In the tail of a 51.8 V drone, one conductor collects the return current of four arms and passes it to the battery. It lies on a circuit board that must carry none of this current and has two 4.3 mm holes for it, at x ±50 mm from the conductor's middle. Three battery leads with M6 lugs come down on its left half, since the positive leads take the right half of a twin conductor 38 mm away; two arm leads leave at each end, and their lugs must not be interchangeable with the positive M6 ones. All lugs are 11 mm wide. An arm draws 53 A in hover and 141 A for seconds. Build rate: 300 craft a year.

The bar is copper, 8 mm thick, so that threads can be cut straight into it and no nuts are needed under the lugs. It is laser-cut, drilled and tapped in a jig, and tinned to keep the contacts clean.

The middle is a 14 mm strip with three M6 threads at x −8, −22 and −36. That pitch leaves 3 mm between the lugs. Each end widens to 30 mm and takes two M5 threads at y ±8 for the arms. An M5 lug won't go over an M6 screw, so a pair of arm leads can't be crossed. Between them an M4 thread at each end holds the bar to the board from below.

At 30 mm the ends stay 8 mm clear of the twin. The narrowest section is beside an M6 hole, 8 × 8 mm. Even if both right-hand arms' peak current, 282 A, crosses it, that is 4.4 A/mm² for seconds.

The part in build123d (millimetres):

```python
"""Minus bar."""

from typing import NamedTuple
from build123d import *

BUS_W = 14
BUS_T = 8
BATTERY_LUGS = (8, 22, 36)
DRIVE_LUGS = (50, 8)
BUS_SCREWS = {1: 6, -1: 5}
COARSE = {3: 0.5, 4: 0.7, 5: 0.8, 6: 1}
Z = Vector(0, 0, 1)


class Bore(NamedTuple):
    """A drilled hole: depth is that of its full diameter."""
    at: tuple
    along: tuple
    d: float
    depth: float
    tap: float = 0
    tap_depth: float = 0
    pitch: float = 0
    ream: bool = False
    lead_in: float = 0


def tapped(at, along, size, depth, pitch=0):
    pitch = pitch or COARSE[size]
    return Bore(tuple(at), tuple(along), round(size - pitch, 2), depth + 2 * pitch, size, depth, pitch)


def cut_holes(bores):
    tools = []
    for b in bores:
        r, big = b.d / 2, max(b.tap, b.d) / 2
        step = [(big, b.tap_depth), (r, b.tap_depth)] if b.tap else []
        mouth = [(big + b.lead_in, -1), (big + b.lead_in, 0), (big, b.lead_in)] if b.lead_in else [(big, -1)]
        section = Face(Wire.make_polygon([(x, 0, z) for x, z in [(0, -1), *mouth, *step, (r, b.depth), (0, b.depth + 0.6 * r)]]))
        tools.append(Plane(b.at, z_dir=b.along) * Solid.revolve(section, 360, Axis.Z))
    add(tools, mode=Mode.SUBTRACT)


def outline(points, r=0):
    """A polygon on XY; a third number rounds that corner, r rounds the others."""
    area = sum(a[0] * b[1] - b[0] * a[1] for a, b in zip(points, [*points[1:], points[0]]))
    face = Face(Wire.make_polygon([p[:2] for p in (points if area > 0 else points[::-1])]))
    for p in points:
        if radius := p[2] if len(p) > 2 else r:
            face = face.fillet_2d(radius, [face.vertices().sort_by_distance((p[0], p[1], 0))[0]])
    return face


def both_sides(half):
    return [*half, *[(-p[0], *p[1:]) for p in half[::-1]]]


def four(x, y):
    return [(sx * x, sy * y) for sx in (-1, 1) for sy in (-1, 1)]


def bus_holes(pole):
    spots = [(pole * x, 0, 6) for x in BATTERY_LUGS] + [(x, y, BUS_SCREWS[pole]) for x, y in four(*DRIVE_LUGS)] + [(side * DRIVE_LUGS[0], 0, 4) for side in (-1, 1)]
    return [tapped((x, y, BUS_T), -Z, size, BUS_T + 2) for x, y, size in spots]


pole = -1

(x, y), half = DRIVE_LUGS, BUS_W / 2
with BuildPart() as bar:
    extrude(outline(both_sides([(x - half, -half), (x - half, -y - half), (x + half, -y - half), (x + half, y + half), (x - half, y + half), (x - half, half)]), 3), BUS_T)
    cut_holes(bus_holes(pole))

result = bar.part
```
